The lift motor's pinion has 20 teeth of module 2.5 (20° pressure angle) and is 29 mm wide. Its axis is 100 mm from the lift's cross shaft. Please design the gear on that shaft. It turns only 84° in all, 42° to each side of the line between the two axes.

The shaft is 35 mm where the gear sits. It has two opposite key seats for 10 × 8 × 25 keys, sunk 5 mm, and circlips that leave 25 mm between them. At mid-swing the key seats lie on the line between the two axes. The pinion overhangs that space by 2 mm at each end.

With a full shelf the shaft needs 280 Nm, at a slow swing, hundreds of times a shift. The hall is dusty. 2,000 a year.

A centre distance of 100 mm with a 20-tooth pinion leaves 60 teeth, 150 mm pitch diameter and a 3:1 ratio. Only 84° is used, so I keep a fan of 114° with 19 teeth. That leaves about 15° beyond the working swing at each end, and 41 teeth that would never mesh are left off.

The tooth force is 280 Nm / 0.075 m = 3,730 N on a 25 mm face. C45 takes induction hardening on the teeth, where dust will wear them, and leaves the body tough. Round the shaft I leave a hub of 31 mm radius, which keeps 10 mm of steel behind the keyways. Two keyways share the torque.

The blank is laser-cut from plate, then bored, broached and hobbed. The bore is ground after hardening so the teeth run true to the shaft. The teeth are thinned by 0.12 mm for backlash.

CAD program (FreeCAD, mm):

```python
"""Lift sector."""

import math
import FreeCAD as App
import Part
from FreeCAD import Vector


def polar(r, degrees):
    return Vector(r * math.cos(math.radians(degrees)), r * math.sin(math.radians(degrees)), 0)


def block(x, y, z):
    """A box between the given limits."""
    return Part.makeBox(x[1] - x[0], y[1] - y[0], z[1] - z[0], Vector(x[0], y[0], z[0]))


def line(a, b):
    return Part.LineSegment(a, b).toShape()


def arc(a, b, c):
    return Part.Arc(a, b, c).toShape()


SECTOR_BORE = 35
KEYS = {30: (8, 7, 4), 35: (10, 8, 5)}  # DIN 6885: width, height, depth in the shaft
LIFT_MODULE = 2.5
SECTOR_TEETH = 60
BACKLASH = 0.12
SECTOR_HALF = 57
SECTOR_T = 25


def keyed_bore(d, t, keys=1):
    w, h, sunk = KEYS[d]
    top = d / 2 - sunk + h + 0.3
    bore = Part.makeCylinder(d / 2, t)
    return bore.fuse(block((-top if keys == 2 else 0, top), (-w / 2, w / 2), (0, t)))  # DIN 6885


def gear_outline(module, teeth):
    """Involute teeth of 20 degrees, one of them centred on +x."""
    pitch, pressure = module * teeth / 2, math.radians(20)
    base, tip, root = pitch * math.cos(pressure), pitch + module, pitch - 1.25 * module

    def half_angle(r):
        roll = math.acos(base / max(r, base))
        return math.degrees((math.pi * module / 2 - BACKLASH) / (2 * pitch) + math.tan(pressure) - pressure - math.tan(roll) + roll)

    start = max(base + 0.1 * module, pitch - module * 0.85)
    flank = [(r, half_angle(r)) for r in (start, (start + tip) / 2, tip)]
    foot = (root, half_angle(start) + math.degrees(0.1 * module / root))
    edges = []
    for k in range(teeth):
        at, step = 360 * k / teeth, 360 / teeth
        up = [polar(r, at - a) for r, a in [foot] + flank]
        down = [polar(r, at + a) for r, a in reversed([foot] + flank)]
        edges += [line(*up[:2]), arc(*up[1:]), line(up[3], down[0]), arc(*down[:3]),
                  line(*down[2:]), line(down[3], polar(root, at + step - foot[1]))]
    return Part.Face(Part.Wire(edges))


SECTOR_HUB_R = 31


def sector_outline(r):
    edges = [arc(*[polar(r, a) for a in (-SECTOR_HALF, 0, SECTOR_HALF)])]
    edges += Part.makePolygon([polar(r, SECTOR_HALF), polar(66, SECTOR_HALF), polar(SECTOR_HUB_R, 119)]).Edges
    edges.append(arc(*[polar(SECTOR_HUB_R, a) for a in (119, 180, -119)]))
    edges += Part.makePolygon([polar(SECTOR_HUB_R, -119), polar(66, -SECTOR_HALF), polar(r, -SECTOR_HALF)]).Edges
    return Part.Face(Part.Wire(edges))


gear = gear_outline(LIFT_MODULE, SECTOR_TEETH).extrude(Vector(0, 0, SECTOR_T))
fan = sector_outline(LIFT_MODULE * SECTOR_TEETH).extrude(Vector(0, 0, SECTOR_T))
part = gear.common(fan)
part = part.cut(keyed_bore(SECTOR_BORE, SECTOR_T, 2))

result = part
Part.show(result)
```
